The roof of an incubator chamber holds a flat lamp and closes off the foam above it. We need 200 a year, with no money for a press tool.

Lengths run from the roof's front edge, widths from its middle.
- The side walls are 610 mm apart and of 1 mm sheet. The roof covers their top edges, which are cut to follow its section and so shut the ends of any step in it. The back wall is at 730 mm.
- The lamp measures 603 x 603 x 10 mm, weighs 2.6 kg and is centred at 323 mm, its face flush with the roof. Four M4 screws hold it on a 570 mm square. Its 9 mm lead leaves at 130 mm, 230 mm to the right.
- An air duct's top piece needs a flat seat from 629 mm back, with M4 screws at 645 mm, 180 mm to each side.
- The door frame's edge is 16 mm above the roof. A 1.5 mm plastic tongue must part the two.
- Foam bonds to the upper side, up to a deck 79 mm above the roof's face.
- The chamber is wiped with detergent and 70% ethanol.

To lie flush, the lamp needs a recess 10 mm deep. I step the roof up over a length of 605 mm, which leaves 1 mm in front of the lamp and 1 mm behind. The step runs from wall to wall, so straight folds make it; a pocket closed on four sides would need a press tool or welded corners. Over the lamp, 79 - 10 - 1 = 68 mm of foam remains.

The part is laser-cut and folded from stainless 304, which stands ethanol and detergent. The foam backs the whole sheet, so 1 mm is enough for a lamp of 26 N.

Behind the lamp the sheet drops back to its first level and gives the duct's top piece its flat seat. At the front a lip turns up to 14.5 mm, leaving the 1.5 mm slit for the tongue, so that steel doesn't touch steel.

The width of 612 mm covers both walls' edges. Six 6 mm holes take closed M4 rivet nuts, since nobody can reach a nut in the foam. A 10 mm hole passes the lead.

CAD program (OpenSCAD, mm):

```openscad
// Liner roof. Stepped up from wall to wall, so that the lamp lies flush in it.
// y counts from 20 mm in front of the roof's front edge, x from the roof's middle.

$fn = 96;
eps = 0.01;

T = 1;  // the usual folded sheet; inside radii are one thickness
REBATE = 21;
ROOM_W = 610;
ROOM_BACK = 750;
LIP = 14.5;
DUCT_Y = 650;
DUCT_SCREW_Y = DUCT_Y + 15;
HEADER_SCREWS = [-180, 180];
LAMP_T = 10;
LAMP_Y = 343;
RECESS = 605;
LAMP_LEAD = [230, 150];
LAMP_SCREWS = [for (x = [-285, 285], y = [-285, 285]) [x, LAMP_Y + y]];

front = LAMP_Y - RECESS / 2;
rear = LAMP_Y + RECESS / 2;

// Outline with outer corners of radius 2 t and inner corners of radius t.
module bent(t = T) {
    offset(r = -t) offset(r = 3 * t) offset(delta = -2 * t) children();
}

// Section of folded sheet. The metal lies just inside the outline.
module folded(t = T) {
    difference() {
        bent(t) children();
        offset(r = -t) bent(t) children();
    }
}

// Round holes of one diameter at (x, y).
module circles(holes, d) {
    for (hole = holes) translate(hole) circle(d = d);
}

// The chamber's face lies on z = 0, with the front lip turned away from it.
module liner_wall(width, steps) {
    run = 10;  // the outline runs on past both edges of the sheet, which are cut square
    rotate([90, 0, 90])
        linear_extrude(height = width, center = true)
            intersection() {
                folded()
                    polygon(concat(
                        [[REBATE - T, LIP + run], [REBATE - T, 0]],
                        steps,
                        [[ROOM_BACK + run, 0], [ROOM_BACK + run, LIP + run]]
                    ));
                translate([0, -1]) square([ROOM_BACK, LIP + 1]);
            }
}

difference() {
    liner_wall(ROOM_W + 2 * T, [[front, 0], [front, LAMP_T], [rear, LAMP_T], [rear, 0]]);
    translate([0, 0, -eps])
        linear_extrude(height = LAMP_T + T + 2 * eps) {
            circles(concat(LAMP_SCREWS, [for (x = HEADER_SCREWS) [x, DUCT_SCREW_Y]]), 6);
            circles([LAMP_LEAD], 10);
        }
}
```
